- Joins a small air piston to the wedge below it. Datum: the shoulder on the wedge's top face, Z up, piston in its top position. It moves 2.68 mm down.
- Wedge: M4 × 0.5 thread, 6.5 long, below the shoulder.
- Housing: 5 mm hole from Z 0 to 3.3, with a 5 × 1 O-ring in a 6.7 mm groove and a 1.5 mm land below it.
- Piston: 5 mm socket, its end face at Z 7.48; an M3 screw enters the shaft by 3.5 mm.
- Centring pin: fixed, 2.38 mm, coming up from below on the axis; tip at Z −2.55.
- Loads: 97 N down or 84 N up along the axis; up to 164 N sideways at the wedge.
- Chamber air at 7 bar must not leak through to the wedge.
- Screwed in from above to 0.4 N·m; 1,500 a year.

The journal slides through a seal and also takes side load, so it should be hard, smooth and rustproof. I turn it from 420 stainless bar, harden it and grind the journal to 4.94. Even if the 1.5 mm land took all 164 N, it would bear only 22 N/mm².

The stud is bored 2.42 for the centring pin, 6.7 deep from its tip. The pin is 3.75 deep in it at the top of the stroke and 6.43 at the bottom. The weakest section is the thread relief, 3.3 outside and 2.42 inside: the upward pull of 84 N on 3.95 mm² is 21 N/mm², before the tightening and side loads.

From the other end comes the M3 hole. The two drill points stop 0.5 apart. If they met, air that creeps into the piston's socket would escape down the pin bore.

A screwdriver slot, 1 wide and 0.6 deep, in the top end lets it be tightened from above.

CAD program (build123d, mm):

```python
"""Shaft. Screwed into the wedge and bored for the centring pin"""

import math
from build123d import *

EDGE = 0.15  # broken edge of turned pieces
PITCH = {1.4: 0.3, 1.6: 0.35, 2: 0.4, 2.5: 0.45, 3: 0.5, 4: 0.5}  # M4 is the fine thread
POINT = 140  # drill point
REAM_STOCK = 0.15  # on the diameter
REAM_SHORT = 0.6  # a reamer stops this far above the drill's cone
HEIGHT = 25.75
BASE = 0.7  # the jaw stems stand this far below the body
TOP = BASE + HEIGHT
HEAD_H = 9.5
GUIDE_PLAY = 0.04  # a side; anodising and plating leave 0.02
LIP_H = 2.5
GUIDE_FLOOR = BASE + LIP_H
GUIDE_ROOF = GUIDE_FLOOR + HEAD_H + 2 * GUIDE_PLAY
RING_T = 0.64
RING_LIP = 0.5  # above the groove
RING_PLAY = 0.2  # under the lip; room for the thickest ring when cap and body are anodised
CAP_TOP = TOP - RING_LIP - RING_PLAY - RING_T
CAP_FLANGE_T = 0.4
LEAD_ANGLE = 30
CAP_LAND = 0.4
CAP_NECK = 0.3  # keeps the seal below the bore's lead-in when the air lifts the cap
CAP_GROOVE_W = 1.3
CAP_H = CAP_FLANGE_T + CAP_NECK + CAP_GROOVE_W + CAP_LAND
PISTON_LAND = 0.6
PISTON_GAP = 0.25
PISTON_GROOVE_W = 1.9
BOSS_H = 0.3
CROWN_H = 0.3
PISTON_H = BOSS_H + 2 * PISTON_LAND + PISTON_GROOVE_W + CROWN_H
PISTON_Z = CAP_TOP - CAP_H - PISTON_GAP - PISTON_H
SOCKET_H = 1.5
PISTON_SCREW = 3
SHAFT_HOLE_D, SHAFT_D = 5, 4.94  # 0.035 clear when the hole is anodised
SHAFT_L = PISTON_Z + SOCKET_H - GUIDE_ROOF
STUD, STUD_L, STUD_TIP = 4, 6.3, 0.35
RELIEF_D, RELIEF_W = 3.3, 1.2
SHAFT_THREAD_L = 4.3
DRIVER_W, DRIVER_H = 1, 0.6  # screwdriver slot
PIN_BORE_D, PIN_BORE_L = 2.42, 6.7  # reamed, with room for what hardening moves
DOWN = (Align.CENTER, Align.CENTER, Align.MAX)


def core(size):
    """Tap drill."""
    return size - PITCH[size]


def core_depth(size, thread):
    """Depth of the tap drill under a blind thread."""
    return thread + 1.6 * PITCH[size]


def cone(d):
    """Height of a drill's point."""
    return d / 2 / math.tan(math.radians(POINT / 2))


def turned(profile):
    """Solid of revolution about Z from (radius, z) corners."""
    with BuildPart() as part:
        with BuildSketch(Plane.XZ) as section:
            Polygon(*profile, align=None)
        revolve(section.sketch, Axis.Z)
    return part.part


def stepped(d, depth, pilot, pilot_depth):
    return turned([(0, 0), (0, -pilot_depth - cone(pilot)), (pilot / 2, -pilot_depth), (pilot / 2, -depth), (d / 2, -depth), (d / 2, 0)])


def tapped(size, thread, depth=None):
    return stepped(size, thread, core(size), depth or core_depth(size, thread))


def reamed(d, depth):
    return stepped(d, depth, d - REAM_STOCK, depth + REAM_SHORT)


def shaft_profile():
    """Radius, z of the shaft's outside from the stud's tip up; the shoulder is z = 0."""
    stud, relief, r = STUD / 2, RELIEF_D / 2, SHAFT_D / 2
    lead = EDGE / math.tan(math.radians(LEAD_ANGLE))
    return [(stud - STUD_TIP, -STUD_L), (stud, STUD_TIP - STUD_L), (stud, -RELIEF_W), (relief, -RELIEF_W), (relief, 0),
            (r - EDGE, 0), (r, lead), (r, SHAFT_L - EDGE), (r - EDGE, SHAFT_L)]


blank = turned([(0, -STUD_L), *shaft_profile(), (0, SHAFT_L)])
screw_hole, pin_bore = tapped(PISTON_SCREW, SHAFT_THREAD_L), reamed(PIN_BORE_D, PIN_BORE_L)
with BuildPart() as shaft:
    add(blank)
    with Locations((0, 0, SHAFT_L)):
        add(screw_hole, mode=Mode.SUBTRACT)
        Box(SHAFT_HOLE_D, DRIVER_W, DRIVER_H, align=DOWN, mode=Mode.SUBTRACT)
    with Locations(Pos(0, 0, -STUD_L) * Rot(180, 0, 0)):
        add(pin_bore, mode=Mode.SUBTRACT)
        Cone(PIN_BORE_D / 2, PIN_BORE_D / 2 + EDGE, EDGE, align=DOWN, mode=Mode.SUBTRACT)

result = shaft.part
```
